Halfway along each track of a small mower a free wheel presses the belt to the ground, turning at about 150 rpm in mud, water and salt. It sits on a steel hub 46 mm in diameter and 40 wide, which has a waist of 45 mm over its middle 8 mm and holds the bearings; the axle lies 70 mm above the belt's running face, guide lugs leave a channel 28 wide, and a row of drive pockets 15 wide runs along the channel's middle. The wheel must roll without dropping into those pockets and may have to carry the whole machine, 1,500 N; we need 1,000 a year.

At 1,000 a year a mould pays, and nylon doesn't rust in salt. The wheel is PA6 with 30% glass, moulded straight round the steel hub. The nylon fills the hub's waist, so it can't slide off sideways.

The diameter is 140, from the axle's height. The rim is 26 wide: 1 mm of play to the lugs at each side, and 5.5 mm of tread beside the pockets, less a 1 mm chamfer, so it always rolls on unbroken rubber.

A solid wheel would cool slowly and sink. Instead there is a 3.5 mm rim, a 3 mm web in the middle plane, a 3 mm wall round the hub and 12 ribs of 2 mm on each side. Everything drafts by 1° from the middle plane, where the mould parts. On the hub, 1,500 N over 46 × 30 mm is only 1.1 MPa.

The model, in CadQuery:

```python
"""Roller."""

from math import radians, tan
import cadquery as cq

ROLLER_D = 140
WHEEL_W = 26
WHEEL_RIM, WHEEL_WALL, WHEEL_RIBS, WHEEL_RIB_T, NYLON_W = 3.5, 3, 12, 2, 30
WHEEL_HUB_D = 46
HUB_WAIST_D = 45
HUB_WAIST_W = 8

diameter = ROLLER_D

rim, half, bore, slope = diameter / 2, WHEEL_W / 2, WHEEL_HUB_D / 2, tan(radians(1))
hub, rib_top, web = bore + WHEEL_WALL, half - 2, WHEEL_WALL / 2

part = (
    cq.Workplane("XZ")
    .polyline([
        (HUB_WAIST_D / 2, 0),
        (rim, 0),
        (rim - (half - 1) * slope, half - 1),
        (rim - 1, half),
        (rim - WHEEL_RIM, half),
        (rim - WHEEL_RIM - 2 * slope, rib_top),
        (hub, rib_top),
        (hub - (NYLON_W / 2 - rib_top) * slope, NYLON_W / 2),
        (bore, NYLON_W / 2),
        (bore, HUB_WAIST_W / 2),
        (HUB_WAIST_D / 2, HUB_WAIST_W / 2),
    ])
    .close()
    .revolve(360, (0, 0, 0), (0, 1, 0))
    .edges("%CIRCLE")
    .filter(lambda e: abs(e.radius() - (rim - WHEEL_RIM)) < 1e-3)
    .fillet(0.5)
)

pockets = (
    cq.Sketch()
    .circle(rim - WHEEL_RIM - 2 * slope)
    .circle(hub, mode="s")
    .parray(rim / 2, 0, 360, WHEEL_RIBS)
    .rect(rim, WHEEL_RIB_T, mode="s")
    .reset()
    .vertices()
    .fillet(1.5)
)
part = part.cut(
    cq.Workplane("XY", origin=(0, 0, rib_top))
    .placeSketch(pockets)
    .extrude(web - rib_top, taper=1)
)

pocket_floors = cq.selectors.BoxSelector(
    (-rim, -rim, web - 0.1), (rim, rim, web + 0.1), boundingbox=True
)
part = part.edges(pocket_floors).fillet(1)

result = part.mirror("XY", union=True)
```
